- Gold ear ornament with an upright antenna, one on each side of a toy robot's head.
- It sits on a flat ear face, 21 across, in a wall 2 thick. Datum: the middle of that face.
- The wall has a square hole, 13.1 over its corners, with corners up, down, front and back. The head's two halves part through the upper and lower corners and close round the piece.
- It must stay upright when twisted.
- A child pulls it straight out from the ear with 70 N.
- The same piece has to serve left and right.
- Yearly need: 200,000. Indoor use.

A square peg, 12.8 mm over its corners, fills the hole and keeps the antenna upright. Behind the wall it ends in a round flange of 17 mm, which the closing head halves trap. The pull bears on the flange outside the hole: 70 N on 141 mm² is 0.5 MPa.

Outside, a 20.4 mm disc covers the hole and rises as a cone to 6.6 mm. A stepped blade stands on it, 4.4 mm thick and then 3.4, up to 24.3 mm above the middle. Front and back are alike, so a half turn about the vertical makes a left piece into a right one and a single tool serves both.

It is ABS, for the gold plating. The mould parts through the blade's middle plane, so blade and cone draw freely. A slide from the head side cores out the base to 2 mm under the cone's face, which reduces sinking there.

CAD program (build123d, mm):

```python
"""Antenna."""

from functools import cache
from math import copysign, radians, tan
from build123d import *

FACING = Plane.XZ  # (x, z), levels toward the front
SIDEWAYS = Plane.YZ  # (y, z), levels toward the robot's left
FRONT, REAR = 1, -1
WALL = 2
DRAFT = 1
BOSS_DRAFT = 0.7
ANTENNA_BASE, ANTENNA_CONE, ANTENNA_PEG, ANTENNA_FLANGE = 10.2, (6, 6.6), 6.4, 8.5
ANTENNA_STAGES = ((((0.6, 3), (6.9, 3), (7, 11.6, 0.6), (0.7, 11.6)), 2.2), (((0.3, 8), (6, 8), (5.1, 24.3, 1.6), (1, 24.3, 1.6)), 1.7))  # outline, half thickness
ANTENNA_RIBS = (3.7, -1.5)


def slant(angle):
    return tan(radians(angle))


def outline(corners, inset=0):
    """A face through corners (u, v) or (u, v, radius), inset from them."""
    area = sum(a[0] * b[1] - a[1] * b[0] for a, b in zip(corners, (*corners[1:], corners[0])))
    corners = list(corners)[::1 if area > 0 else -1]
    points, radii = [], []
    for before, here, after in zip((corners[-1], *corners), corners, (*corners[1:], corners[0])):
        a, b = (Vector(*here[:2]) - Vector(*before[:2])).normalized(), (Vector(*after[:2]) - Vector(*here[:2])).normalized()
        points.append(Vector(*here[:2]) + Vector(0, 0, inset).cross(a + b) / (1 + a.dot(b)))
        radii.append(here[2] - copysign(inset, a.cross(b).Z) if len(here) > 2 else 0)
    face = Face(Wire.make_polygon(points))
    for point, radius in zip(points, radii):
        if radius > 0.3:
            face = face.fillet_2d(radius, [face.vertices().sort_by_distance(point)[0]])
    return face if face.normal_at().Z > 0 else -face


def block(seam, shape, start, end, draft=DRAFT):
    """A prism on a face or on corners, full size at level start and narrowing by draft toward level end."""
    face = shape if isinstance(shape, Face) else outline(shape)
    solid = Solid.extrude_taper(face, (0, 0, abs(end - start)), draft) if draft else Solid.extrude(face, (0, 0, abs(end - start)))
    return seam.offset(start).location * (solid if end > start else solid.mirror(Plane.XY))


def peg(seam, at, d, start, end, draft=BOSS_DRAFT):
    """A round boss or hole, d across at level start and widening by draft toward level end."""
    base = Plane(seam.from_local_coords((*at[:2], start)), x_dir=seam.x_dir.rotate(Axis((0, 0, 0), seam.z_dir), 20), z_dir=seam.z_dir * copysign(1, end - start))
    long = abs(end - start)
    return Solid.make_cone(d / 2, d / 2 + long * slant(draft), long, base) if draft else Solid.make_cylinder(d / 2, long, base)


def turned(profile, axis, start, sweep=360):
    """A solid of revolution from corners (radius, along) about an axis, begun in the direction start."""
    face = profile if isinstance(profile, Face) else outline(profile)
    return Solid.revolve(Plane(axis.position, x_dir=start, z_dir=Vector(start).cross(axis.direction)).location * face, sweep, axis)


def antenna_core():
    return peg(SIDEWAYS, (0, 0), 6.6, ANTENNA_CONE[1] - WALL, -4, DRAFT)


@cache
def make_antenna():
    """About the middle of the ear's face."""
    r, high = ANTENNA_CONE
    with BuildPart() as part:
        add(turned(((0, 0.15), (ANTENNA_BASE, 0.4), (ANTENNA_BASE, 1.3), (r, high), (0, high + 0.2)), Axis.X, (0, 0, 1)))
        for corners, half in ANTENNA_STAGES:
            add([block(FACING, corners, 0, side * half, 6) for side in (FRONT, REAR)])
        for z in ANTENNA_RIBS:
            add(turned(((0, -4), (1, -3.7, 0.5), (1.2, 0), (1, 3.7, 0.5), (0, 4)), Axis((high + 0.6, 0, z), (0, 1, 0)), (1, 0, 0)))
        with BuildSketch(SIDEWAYS.offset(1)):
            RegularPolygon(ANTENNA_PEG, 4)
        extrude(amount=-WALL - 1.6)
        add(turned(((0, -WALL + 0.05), (ANTENNA_FLANGE, -WALL - 0.1), (ANTENNA_FLANGE, -WALL - 1.3), (0, -WALL - 1.5)), Axis.X, (0, 0, 1)))
        add(antenna_core(), mode=Mode.SUBTRACT)
    return part.part


result = make_antenna()
```
